- Gives a rotary shaft seal a track to run on, round the fixed housing of a rover's wheel drive.
- Datum: the leg's face, z outward along the axle.
- Inside: housing of 40 diameter.
- Outside: seal for a 45 shaft, 7 wide, over z = 6 to 13, with a main lip and a dust lip. It is pushed on from the leg's end.
- The sleeve is clamped between a flange of 45 diameter, flush with the leg's face at z = 0, and a bearing's inner ring at z = 20. It may touch that ring only up to 44 diameter, because beyond that lies the bearing's seal.
- The wheel turns at up to 15 rpm.
- Fine sand reaches the outer lip in spite of a felt wiper.
- Eight a year.

Sand caught under a lip cuts a groove in soft metal, so the seal should not run on the aluminium housing itself. A separate sleeve can be hard, and can be changed.

It is turned from 420 stainless hollow bar with stock left on, hardened to 52 HRC, and plunge ground without lead, so that no spiral carries grease or dust past the lip. 420 takes this hardness and still resists rust.

The bore is 40.04 mm, a sliding fit on the housing, and leaves a wall of about 2.5 mm. At the leg's end a chamfer 1 mm deep and 2.7 mm long opens the seal's lips as they are pushed on. It slopes at about 20 degrees, where shaft seals need 15 to 30: the main lip goes on open side first, and at 45 degrees it could catch and fold back. Its corners are rounded to 0.3 mm and polished, and it ends short of the seal at z = 6. That leaves the end at 43 mm, where a seal for a 45 shaft should start on about 41.5. A chamfer cut so deep would leave a face only 0.2 mm wide outside the bore's own chamfer, even before its corner is rounded, too little to clamp on; this one leaves 0.8 mm. So the seal must be pushed on over a polished fitting cone, held against the sleeve's end and centred by a plug in the housing's 28 mm bore, which carries the same slope on from 43 to 41 mm in another 2.7 mm. At the other end a 0.5 mm chamfer brings the face down to 44 mm, so it presses on the bearing's inner ring alone. The length of 20 mm fills the space between flange and bearing.

CAD program (CadQuery, mm):

```python
"""Seal sleeve."""

import cadquery as cq

PLAY = 0.04  # added to the bore, so that it slides on the housing
LEAD = 0.5  # lead-in chamfer
TREAD_W = 53
WHEEL_BEARING_BORE = 40
WHEEL_BEARING_Z = (1, -36)
SEAL_D = 45
RAMP = 1  # depth of the chamfer that opens the seal's lips
RAMP_L = 2.7  # its length, for a slope of about 20 degrees
RAMP_R = 0.3  # rounding of its corners, which are polished
LEG_GAP = 3
LEG_FACE = -TREAD_W - LEG_GAP


def steps(*rows):
    """The (radius, z) line of a turned surface with z rising. Rows are (diameter, from z, to z) and, where the corners are broken, their two chamfers: negative in a bore."""
    line = []
    for d, start, end, *broken in rows:
        first, last = broken or (0, 0)
        line += [(d / 2 - first, start), (d / 2, start + abs(first))] if first else [(d / 2, start)]
        line += [(d / 2, end - abs(last)), (d / 2 - last, end)] if last else [(d / 2, end)]
    return line


SLEEVE_L = WHEEL_BEARING_Z[1] - LEG_FACE
SEAL_SLEEVE = ([(SEAL_D / 2 - RAMP, 0)] + steps((SEAL_D, RAMP_L, SLEEVE_L, 0, LEAD)), steps((WHEEL_BEARING_BORE + PLAY, 0, SLEEVE_L, -LEAD, -LEAD)))

section = (
    cq.Sketch()
    .polygon([*SEAL_SLEEVE[0], *SEAL_SLEEVE[1][::-1], SEAL_SLEEVE[0][0]])
    .vertices(cq.selectors.BoxSelector((SEAL_D / 2 - 1.1 * RAMP, -1, -1), (SEAL_D / 2 + 1, SLEEVE_L / 2, 1)))
    .fillet(RAMP_R)
    .reset()
)
sleeve = cq.Workplane("XZ").placeSketch(section).revolve(360, (0, 0, 0), (0, 1, 0))

result = sleeve
```
